All switches and sockets of a 7 kW generator sit on this front, between two cage uprights whose facing sides are 618 mm apart; from its middle, M6 threads for it lie at x = ±299, y = -31.5 and 55.5, true to about 1 mm, and a tank rail begins 70 mm above. It carries an engine switch (19.2 x 12.9 mm opening), a 48 mm voltmeter, a breaker (36 x 45 mm, screws 66 mm apart), a 10 mm fuse, two 44 mm household sockets, a 58 mm power socket and an M6 earth stud, with M4 screws in squares of 46, 38 and 60 mm for the round ones. A wiring box behind it, 546 by 108 mm inside and centred 7 mm higher, has bolts at x = ±290; plugs push and pull with 100 N, outdoors, and 20,000 panels are made a year.

A plug pushed in near the middle of a 598 mm span would bend a flat sheet badly. The panel is 1.2 mm DC01 with a 16 mm lip folded back along each long edge. At the middle socket the lips give about 2,400 mm⁴, and 100 N then bends it by 0.9 mm at about 85 MPa.

It is 614 by 139 mm, which leaves 2 mm at each upright and just clears the rail. The four bolt holes are round and 9 mm across, which gives an M6 bolt 1.5 mm all round to take up the cage's error. Slots 9 mm long and 6.6 mm wide would do so only along the panel: in height they leave the bolt 0.3 mm either way, too little for threads that are true to about 1 mm, so some bolts wouldn't go in. The 14 mm flanges of M6 flange bolts cover the holes even where a bolt sits against the edge.

All fittings lie on one line, 7 mm above the middle, so they fall inside the box. Engine switch, meter and breaker come first, then the fuse beside the sockets it protects. The household sockets are 70 mm apart, to leave room for two plugs.

Steel also lets the earth stud bond the whole front. A progressive die pierces every opening before the lips are bent, and the earth contact is masked from the powder coat.

The model, in CadQuery:

```python
"""Panel."""

import cadquery as cq

SIDES = (-1, 1)
CLEAR = {3: 3.4, 4: 4.5, 5: 5.5, 6: 6.6, 8: 9, 10: 11}  # ISO 273 clearance holes
THIN = 1.2
LUG_HOLE = 9  # takes up the welded cage's tolerance all round
TUBE = 32
HALF_L = 325
LUG = 20
LUG_REACH = TUBE / 2 + LUG / 2
PANEL_L = 614
PANEL_H = 139
PANEL_LIP = 16
PANEL_LUGS = (-31.5, 55.5)
BOX_UP = 7
BOX_BOLTS = 580
SWITCH_X, METER_X, BREAKER_X, FUSE_X = -240, -180, -110, -55
SOCKET_XS, POWER_X, EARTH_X = (5, 75), 165, 245
METER, SOCKET, POWER = (48, 46), (44, 38), (58, 60)  # cut-out, screw square; CEE 7/3 and IEC 60309 flanges
BREAKER, BREAKER_SCREWS, SWITCH, FUSE_NECK = (36, 45), 66, (19.2, 12.9), 10


def folded(length, width, height, t):
    """Sheet with both long edges bent down, its top at z = 0; the inside radius is t."""
    inside = (
        cq.Workplane("XY", origin=(0, 0, -height))
        .box(length, width - 2 * t, height - t, centered=(True, True, False))
        .edges("|X and >Z")
        .fillet(t)
    )
    return (
        cq.Workplane("XY", origin=(0, 0, -height))
        .box(length, width, height, centered=(True, True, False))
        .edges("|X and >Z")
        .fillet(2 * t)
        .cut(inside)
    )


FITTINGS = [(METER_X, METER), *[(x, SOCKET) for x in SOCKET_XS], (POWER_X, POWER)]
FITTING_SCREWS = [
    (x + a * screws / 2, b * screws / 2) for x, (_, screws) in FITTINGS for a in SIDES for b in SIDES
] + [(BREAKER_X, s * BREAKER_SCREWS / 2) for s in SIDES]
PANEL_BOLTS = [(s * (HALF_L - LUG_REACH), z) for s in SIDES for z in PANEL_LUGS]

lug_holes = cq.Workplane("XY").pushPoints(PANEL_BOLTS).circle(LUG_HOLE / 2).extrude(-THIN)

cutouts = (
    cq.Workplane("XY", origin=(0, BOX_UP, 0))
    .pushPoints([(s * BOX_BOLTS / 2, 0) for s in SIDES] + [(EARTH_X, 0)])
    .circle(CLEAR[6] / 2)
    .pushPoints(FITTING_SCREWS)
    .circle(CLEAR[4] / 2)
)
for x, (hole, _) in FITTINGS:
    cutouts = cutouts.pushPoints([(x, 0)]).circle(hole / 2)
cutouts = (
    cutouts.pushPoints([(FUSE_X, 0)])
    .circle((FUSE_NECK + 0.3) / 2)
    .pushPoints([(BREAKER_X, 0)])
    .rect(BREAKER[0] + 0.5, BREAKER[1] + 0.5)
    .pushPoints([(SWITCH_X, 0)])
    .rect(*SWITCH)
    .extrude(-THIN)
)

result = folded(PANEL_L, PANEL_H, PANEL_LIP, THIN).cut(lug_holes).cut(cutouts)
```
